Design the stiff front edge of a 14 mm flapping wing. Two identical pieces lie face to face, with a 0.025 mm hinge film and two 0.012 mm glue layers between them.

The datum is the root end of the pitch axis: x toward the tip, z up. The film must be free to flex below z = 0.4 mm, from x = 0 to 14 mm. The rocker grips the root between two prongs, 0.375 mm apart, with packing to fill the gap. They cover x = -0.25 to 1.05 mm; their lower edge is at z = 0.5 mm, and their upper edge falls from 1.1 mm at the root to 0.6 mm at the end.

At each stroke reversal 0.055 N acts across the wing at x = 8.68 mm, at 330 Hz. The hinge also twists the spar with up to 0.07 N mm. Weight toward the tip costs most. Yearly need: 160.

Bending is worst at x = 1.8 mm, where the widened root ends. The moment there is 0.055 × 6.9 = 0.38 N mm. Two 0.07 mm skins and their core make a section 0.189 mm thick, and with 0.2 mm of width the faces see about 320 MPa. Carbon fibre laminate bears that, and a high-modulus grade makes the spar stiff enough not to resonate at the 330 Hz wing beat. Its outer plies run along the spar, and the middle one lies at 45° to help against twist.

From there the width tapers to 0.15 mm at the tip, where the moment has gone and mass hurts most. The lower edge is straight at z = 0.4 mm, so the hinge has the same free width along the whole span.

Toward the root the spar widens into a tang that reaches z = 1.1 mm, which gives the prongs an area to hold. A sloping edge between x = 0.8 and 1.8 mm leads the load into it.

Laser cutting makes this outline in one pass, and both skins are the same piece.

The model, in FreeCAD:

```python
"""Leading spar, drawn flat: y here is the brief's z, and the thickness lies half to each side of the XY plane."""

import FreeCAD as App
import Part
from FreeCAD import Vector

WING_T = 0.07
WING_L = 14.0
HINGE_GAP = 0.8
SPAR_W = 0.15
SPAR_Z = HINGE_GAP / 2 + SPAR_W
SPAR_ROOT_W = 0.2  # the leading spar widens toward the tang, where it carries the hinge's torque
TANG_BACK, TANG_TOP_L, TANG_FOOT_L, TANG_Z = 0.2, 0.8, 1.8, 1.1


def leading_edge():
    """A strip of the wing's length, with the tang that the prongs hold."""
    points = [(-TANG_BACK, SPAR_Z), (0, HINGE_GAP / 2), (WING_L, HINGE_GAP / 2), (WING_L, SPAR_Z), (TANG_FOOT_L, HINGE_GAP / 2 + SPAR_ROOT_W),
              (TANG_TOP_L, TANG_Z), (-TANG_BACK, TANG_Z)]
    corners = [Vector(x, y, -WING_T / 2) for x, y in points]
    return Part.Face(Part.makePolygon(corners + corners[:1]))


spar = leading_edge().extrude(Vector(0, 0, WING_T))

result = spar
Part.show(result)
```
